Along each side of a stack of eight battery cells, a sheet must keep two aluminium straps off the cells, between which up to 34 V stands, even if a cell's sleeve is damaged. With heights from the cells' undersides and lengths from the stack's middle, it lies on seven spacer lips, 14 mm wide every 48 mm and 1.5 mm proud of the cells, stands on their ledges at 1.5 mm, and ends below a cover plate at 125 mm; the end plates' flat sides, level with the lips, run from 195 to 200 mm, where their 6 mm corners begin. The straps, 25 mm wide at heights of 26 and 99 mm, press it inward and leave 0.5 mm for it; cells reach 65 °C, fire must not spread, and 96,000 are needed a year.

What separates straps and cells here only has to insulate and stay flat under light pressure, so a plain sheet of flame-retardant polycarbonate, 0.5 mm thick, is enough. It is stiff enough to bridge the 34 mm between neighbouring lips and the 44 mm from the last lip to each end plate, and 65 °C does not soften it. A steel-rule die cuts it from the roll.

The sheet is 400 mm long. It therefore covers the 5 mm of flat on each end plate, where the straps clamp it, and stops where the corners begin, so it never has to bend with the straps.

In height it runs from the ledges at 1.5 mm to 124 mm, which leaves 1 mm of play under the cover plate. About half of that can be used up: a steel-rule die cuts to about ±0.25 mm, and at 65 °C the film grows some 0.23 mm more than the cells' aluminium cans. With a play of only 0.1 mm it could stand nearly 0.4 mm too high, and bow or lift the plate. Above and below, the straps' edges still lie at least 12 mm inside the film's edges, a long way round for any leakage. At its ends the straps run on to the aluminium end plates, which stand 3.5 mm from the outer cells behind foam pads: still ample for 34 V. The ledges carry it and the straps hold it, so it needs no holes or adhesive.

The part in CadQuery (millimetres):

```python
"""Side film. Insulates the cells' sides from the straps, which press it on the spacers' lips."""

import cadquery as cq

CELL_T = 45
CELL_H = 125
CELLS = 8
SPACER_T = 3
PAD_GAP = 3.5
SPACER_LEDGE = 1.5
FILM_T = 0.5
FILM_PLAY = 1  # under the cover plate, for the die's scatter and the film's growth when warm
END_T = 12
END_R = 6
END_FRONT = 2
CELL_PITCH = CELL_T + SPACER_T
CELLS_Y = [END_FRONT + END_T + PAD_GAP + CELL_T / 2 + i * CELL_PITCH for i in range(CELLS)]
STACK_Y = (CELLS_Y[0] + CELLS_Y[-1]) / 2
STACK_L = 2 * (STACK_Y - END_FRONT)

result = (
    cq.Workplane("XY", origin=(0, 0, SPACER_LEDGE))
    .box(FILM_T, STACK_L - 2 * END_R, CELL_H - FILM_PLAY - SPACER_LEDGE, centered=(True, True, False))
    .edges("|X")
    .fillet(2)
)
```
